Between a robot's wrist motor and the reducer below it, a piece is needed that centres both and closes the reducer's grease room. Heights count from the reducer's flange face. The reducer has a 215 mm flange, 23 mm thick, with sixteen M8 clearance holes on a 197 mm circle, and a 178 mm spigot 10 mm high, with an O-ring round it that seals against the bore it enters. The motor's face must stand at 34 mm; it is 130 mm square, with a 110 mm pilot and four M8 screws on a 145 mm circle. The wrist housing offers a 174 mm H7 bore and threads for M8 x 60 screws, which come up through the reducer. A 35 x 52 x 7 seal runs on the motor's gear. Grease must go in beside the motor, and an 8 mm gauge pin must find the axis's zero. The peak torque is 1,960 N m. 300 a year.

Every centring fit here is round and on one axis, so the piece is turned from a sawn disc of C45, then drilled and tapped. It is painted with its seats masked.

The lower side has a recess of 178 mm, 12.5 deep, for the reducer's spigot. The upper side has the 110 mm pilot, and under it a 52 mm seat for the seal, on a shoulder with a 40 mm bore. The seal's rubber coat is a few tenths of a millimetre larger than its seat, and a sharp mouth would cut it as it is pressed in: this mouth therefore has a chamfer 1 mm deep, at 20 degrees to the axis, which opens it to 52.7 mm. Outside, a 215 mm flange is clamped between reducer and housing, and a 173.94 mm spigot centres it in the housing.

The flange is 22 mm thick: with the reducer's 23 mm, the M8 x 60 screws still have 15 mm for their threads. At 20 kN each and a friction of 0.12, sixteen hold 3.8 kN m. The motor's threads are blind, so no grease escapes there. An M10x1 hole, 77 mm off the axis, opens into the recess beside the motor, and a reamed hole in the flange's edge takes the gauge.

The model, in OpenSCAD:

```openscad
// Wrist adapter.

$fn = 96;

LEAD_IN = 0.8;
CLEARANCE = 9;  // M8
GAUGE_D = 8;  // each axis is zeroed with a two-pin gauge, which enters a hole in both of its links
GAUGE_DEPTH = 12;

MOTOR_PILOT = 110;
MOTOR_PILOT_DEPTH = 5;
MOTOR_PCD = 145;

REDUCER_FLANGE_D = 215;
REDUCER_BARREL_D = 178;
REDUCER_CASE_PCD = 197;
REDUCER_CASE_N = 16;
WRIST_BORE = 174;

ADAPTER_FLANGE = 22;
ADAPTER_HEIGHT = 34;
WRIST_INLET = [-77, 0, ADAPTER_HEIGHT];
FLANGE_GAUGE_ANGLE = 2.5 * 360 / REDUCER_CASE_N;
SEAL_LEAD_IN = [1, 20];  // the chamfer that spares the seal's rubber coat: its depth, and its angle to the axis

BARREL_DEPTH = 12.5;
SHAFT_BORE = 40;
SEAL_D = 52;
SEAL_Z = 18;

eps = 0.01;

module ring(pcd, count, start = 0)
    for (k = [0 : count - 1])
        rotate([0, 0, start + 360 * k / count])
            translate([pcd / 2, 0, 0])
                children();

// A blind hole down from z = 0: full size to depth, core size to drill, then the drill's point.
module stepped_hole(d, depth, core, drill, point = 140) {
    tip = core / 2 * tan(90 - point / 2);
    rotate_extrude()
        polygon([
            [0, -drill - tip], [core / 2, -drill], [core / 2, -depth],
            [d / 2, -depth], [d / 2, eps], [0, eps]
        ]);
}

module tapped(m, depth, pitch, drill)
    stepped_hole(m, depth, round(10 * (m - pitch)) / 10, drill);

module reamed(d, depth)
    stepped_hole(d, depth, d - 0.2, depth + 0.1, point = 118);

module body() {
    flange_r = REDUCER_FLANGE_D / 2;
    spigot_r = (WRIST_BORE - 0.06) / 2;
    barrel_r = REDUCER_BARREL_D / 2;
    pilot_r = MOTOR_PILOT / 2;
    pilot_z = ADAPTER_HEIGHT - MOTOR_PILOT_DEPTH;

    rotate_extrude($fn = 360)
        polygon([
            // outside, from the bottom up
            [flange_r - LEAD_IN, 0],
            [flange_r, LEAD_IN],
            [flange_r, ADAPTER_FLANGE - LEAD_IN],
            [flange_r - LEAD_IN, ADAPTER_FLANGE],
            [spigot_r, ADAPTER_FLANGE],
            [spigot_r, ADAPTER_HEIGHT - LEAD_IN],
            [spigot_r - LEAD_IN, ADAPTER_HEIGHT],
            // bore, from the top down
            [pilot_r + LEAD_IN, ADAPTER_HEIGHT],
            [pilot_r, ADAPTER_HEIGHT - LEAD_IN],
            [pilot_r, pilot_z],
            [SEAL_D / 2 + SEAL_LEAD_IN[0] * tan(SEAL_LEAD_IN[1]), pilot_z],
            [SEAL_D / 2, pilot_z - SEAL_LEAD_IN[0]],
            [SEAL_D / 2, SEAL_Z],
            [SHAFT_BORE / 2, SEAL_Z],
            [SHAFT_BORE / 2, BARREL_DEPTH],
            [barrel_r, BARREL_DEPTH],
            [barrel_r, LEAD_IN],
            [barrel_r + LEAD_IN, 0]
        ]);
}

difference() {
    body();

    // reducer's case screws
    ring(REDUCER_CASE_PCD, REDUCER_CASE_N)
        translate([0, 0, -1])
            cylinder(d = CLEARANCE, h = ADAPTER_FLANGE + 2);

    // motor's screws
    translate([0, 0, ADAPTER_HEIGHT])
        ring(MOTOR_PCD, 4, 45)
            tapped(8, 16, pitch = 1.25, drill = 19);

    // inlet
    translate(WRIST_INLET)
        tapped(10, 10, pitch = 1, drill = 24);

    // gauge pin, in the flange's rim
    rotate([0, 0, FLANGE_GAUGE_ANGLE])
        translate([REDUCER_FLANGE_D / 2, 0, ADAPTER_FLANGE / 2])
            rotate([0, 90, 0])
                reamed(GAUGE_D, GAUGE_DEPTH);
}
```
